A 12 kg servo motor has to be carried, centred and sealed against splashes on the rear face of a gear unit, which is the datum. The gear unit has a 60 mm pilot, 5 mm high, and four M8 threads on 88 mm; its 52 mm clamp hub stands 6 to 22 mm behind the datum, its bore ends 16 mm in front of it, and its M6 clamp screw, 17 mm off the axis and 14 mm behind the datum, is tightened from the side. The motor has a 130 mm square flange, a 110 mm spigot 6 mm high, four M8 holes on 145 mm at 45° to the gear unit's, and a 22 mm shaft 55 mm long; it gives 23 N m at peak, and 200 sets are built a year.

The shaft sets the length. It is 55 mm long and its bore ends 16 mm beyond the datum, so 40 mm between the faces leaves 1 mm at the tip.

The part is a ring, so it is turned from 6061-T6 bar, with both centring bores concentric: 60 mm for the gear unit and a 110 mm recess, 7 mm deep, for the motor. The outside is 165 mm, which leaves 6 mm of metal beyond the motor's M8 threads. These are 16 mm deep, twice their diameter, as they sit in aluminium.

The four screws into the gear unit lie in counterbores inside the motor's recess, with 17 mm of metal under their heads, so the motor covers them. A groove 1.5 mm deep round the recess takes a 2 mm O-ring. A threaded M12 port in the side lines up with the clamp screw and is closed with a plug, set in thread sealant, once the screw is tight. Left dry, the flat joint with the gear unit would let splashes creep in just as the plug's thread would, so before the ring is screwed on, this face is degreased and given a closed bead of anaerobic flange sealant outside the four screws. The bead squeezes out until metal meets metal, so the 40 mm holds; it is renewed whenever the ring comes off.

The part in CadQuery (millimetres):

```python
"""Motor adapter. z = 0 lies on the gear unit's rear face and z points to the motor; REAR (+y) is the side with the port."""

import cadquery as cq

LEAD = 0.5  # lead-in chamfer
PITCH = {3: 0.5, 4: 0.7, 6: 1, 8: 1.25, 10: 1.5, 12: 1.75}
TAP_DRILL = {3: 2.5, 4: 3.3, 6: 5, 8: 6.8, 10: 8.5, 12: 10.2}
CLEARANCE = {3: 3.4, 4: 4.5, 6: 6.6, 8: 9, 10: 11}
COUNTERBORE_D = 14  # for M8
DRILL_POINT = 0.3  # 118 degree point, over the diameter
INPUT_PILOT_D = 60
INPUT_PCD = 88  # on z = 0 a closed bead of flange sealant runs outside these screws
ADAPTER_D, ADAPTER_L, ADAPTER_GRIP, ADAPTER_DEPTH = 165, 40, 17, 16
CLAMP_AT = (17, 14)
PORT_Y, PORT_SEAT_D, PORT_DEPTH = 77, 16, 16  # the way in to the clamp screw
GROOVE_D, GROOVE_H = (115.4, 121), 1.5
SERVO_PCD = 145
SERVO_SPIGOT_D, SERVO_SPIGOT_H = 110, 6

TOP = cq.Workplane("XY", origin=(0, 0, ADAPTER_L))


def rear(level):
    """Workplane that looks toward +y, centred on the clamp screw."""
    return cq.Workplane("ZX", origin=(CLAMP_AT[0], level, CLAMP_AT[1]))


def turned(profile):
    """A body of revolution about Z from (radius, z) points."""
    return cq.Workplane("XZ").polyline(profile).close().revolve(360, (0, 0), (0, 1))


def drill_depth(d, depth):
    """Depth at full diameter of the core hole under a blind thread."""
    return depth + 2 * PITCH[d]


def tapped_hole(d, depth):
    r, deep = TAP_DRILL[d] / 2, drill_depth(d, depth)
    return turned([(0, 0), (d / 2, 0), (d / 2, -depth), (r, -depth), (r, -deep), (0, -deep - 2 * r * DRILL_POINT)])


def adapter_profile():
    bore, recess, r, floor = INPUT_PILOT_D / 2, SERVO_SPIGOT_D / 2, ADAPTER_D / 2, ADAPTER_L - SERVO_SPIGOT_H - 1
    return [(bore + LEAD, 0), (r - 1, 0), (r, 1), (r, ADAPTER_L - 1), (r - 1, ADAPTER_L), (recess + LEAD, ADAPTER_L), (recess, ADAPTER_L - LEAD),
            (recess, floor), (bore, floor), (bore, LEAD)]


groove = TOP.circle(GROOVE_D[1] / 2).circle(GROOVE_D[0] / 2).extrude(-GROOVE_H)
servo_thread = tapped_hole(8, ADAPTER_DEPTH).val()
servo_threads = TOP.polarArray(SERVO_PCD / 2, 45, 360, 4).eachpoint(lambda loc: servo_thread.moved(loc), True)

adapter = (
    turned(adapter_profile())
    .cut(groove)
    .copyWorkplane(TOP)
    .polarArray(INPUT_PCD / 2, 0, 360, 4)
    .cboreHole(CLEARANCE[8], COUNTERBORE_D, ADAPTER_L - ADAPTER_GRIP)
    .cut(servo_threads)
    .copyWorkplane(rear(ADAPTER_D / 2))
    .hole(PORT_SEAT_D, ADAPTER_D / 2 - PORT_Y)
    .copyWorkplane(rear(PORT_Y))
    .cboreHole(TAP_DRILL[12], 12, PORT_DEPTH, PORT_Y)
)

result = adapter
```
